Plugging in our 230 V mains plug pushes its pins backward. We need an insulating piece that backs them and forms half of the cable's clamp. Sizes in millimetres, from the pins' rear ends.

The pins' 12 heads sit at 120° on a 25 circle, earth on top; cores 4.8 thick enter them. A central post takes one 2.9 screw. Three more on a 42.4 circle, midway between the pins, enter housing bosses that end at 3.

The clamp's other half lies below the cable's axis, centred at 39 and 8 long, with 2.9 screws 25 apart. Together they close the 15.5 jacket, which ends at 33, to 13.8. The earth core is 4.5 longer, so that it lets go last.

Free room is 53 across up to 3, then 35 up to 44. Cable pull: 200 N. Temperature: up to 90 °C. Volume: 30,000 a year.

One moulding stops the pins and anchors the cable, in PA6-GF30 V0 because it touches hot, live terminals.

A disc 3 mm thick fills the space between pin heads and housing bosses. Its 7 mm holes pass the 4.8 mm cores and leave a ring (12 - 7) / 2 = 2.5 mm wide on each head to take the push. Under a 200 N cable pull the disc bears on the housing bosses, so the terminals are not loaded.

A half-round trough rises from the disc to 43 mm and forms the cradle, with a screw boss 6.5 mm deep on either side. The cable can thus be clamped before the housing goes on.

The earth hole lies outside the trough, so its core passes through a window in the back, where its extra length can bow out. The window flares from about 6 to 8 mm, to leave no keen edge against the insulation.

The part in FreeCAD (millimetres):

```python
"""Pin cover. Backs the pins' heads against the push into the socket, and carries the cradle of the cable clamp."""

import math
import FreeCAD as App
import Part
from FreeCAD import Vector

SLOPE = 0.01  # draft of moulded faces
WALL = 2.5
CLAMP_D = 13.8
PILOT = {2.2: 1.9, 2.9: 2.45, 3.5: 3}  # holes for thread-forming screws
CLAMP_PITCH = 25
PIN_CIRCLE = 25
PIN_END = 74
COVER_D, COVER_T, COVER_HOLE, CRADLE_AT, BODY_SCREW_R = 50, 3, 7, 113, 21.2


def polar(r, angle):
    return Vector(r * math.cos(math.radians(angle)), r * math.sin(math.radians(angle)), 0)


PINS = [polar(PIN_CIRCLE / 2, 90 + 120 * k) for k in (2, 1, 0)]  # line, neutral, earth
BODY_SCREWS = [polar(BODY_SCREW_R, 30 + 120 * k) for k in range(3)]


def upright(d, start, end, slope=SLOPE):
    """A cone along z, d across at its upper end start, which widens down to end by slope. Its seam is at -y."""
    height = start - end
    cone = Part.makeCone(d / 2 + height * slope, d / 2, height, Vector(0, 0, end))
    return cone.rotated(Vector(), Vector(0, 0, 1), -90)


def drafted(x0, y0, x1, y1, start, end, slope=SLOPE):
    """A rib or pocket with that oblong at its upper end start, which widens down to end by slope."""
    depth = start - end
    out = depth * slope
    block = Part.makeWedge(x0, 0, y0, y0 - out, x0 - out, x1, depth, y1, y1 + out, x1 + out)
    return block.rotated(Vector(), Vector(1, 0, 0), -90).translated(Vector(0, 0, start))


middle = CRADLE_AT - PIN_END
top, reach = middle + 4, CLAMP_PITCH / 2 + 3.3

cradle = upright(CLAMP_D + 5, top, COVER_T)
cradle = cradle.common(drafted(-reach, 0, reach, reach, top, COVER_T))
cradle = cradle.fuse(drafted(-reach, 0, reach, WALL, top, COVER_T)).removeSplitter()
cradle = cradle.cut(upright(CLAMP_D, top, COVER_T, -SLOPE))
# the earth core's way, flared so that it has no keen edge
way = drafted(-2.2, COVER_T - 1, 2.2, middle - 5, -4, -reach, 0.4)
cradle = cradle.cut(way.rotated(Vector(), Vector(1, 0, 0), 90))

for x in (CLAMP_PITCH / 2, -CLAMP_PITCH / 2):
    boss = Part.makeCone(3, 3 + 5.5 * SLOPE, 5.5, Vector(x, 6.5, middle), Vector(0, -1, 0))
    pilot = Part.makeCylinder(PILOT[2.9] / 2, 7.5, Vector(x, -1, middle), Vector(0, 1, 0))
    cradle = cradle.fuse(boss).removeSplitter().cut(pilot)

plate = Part.makeCone(COVER_D / 2, COVER_D / 2 - COVER_T * SLOPE, COVER_T)
holes = [Part.makeCylinder(COVER_HOLE / 2, COVER_T, p) for p in PINS]
holes += [Part.makeCylinder(1.6, COVER_T, p) for p in [Vector()] + BODY_SCREWS]
for hole in holes:
    plate = plate.cut(hole)

cover = plate.fuse(cradle).removeSplitter()

result = cover
Part.show(result)
```
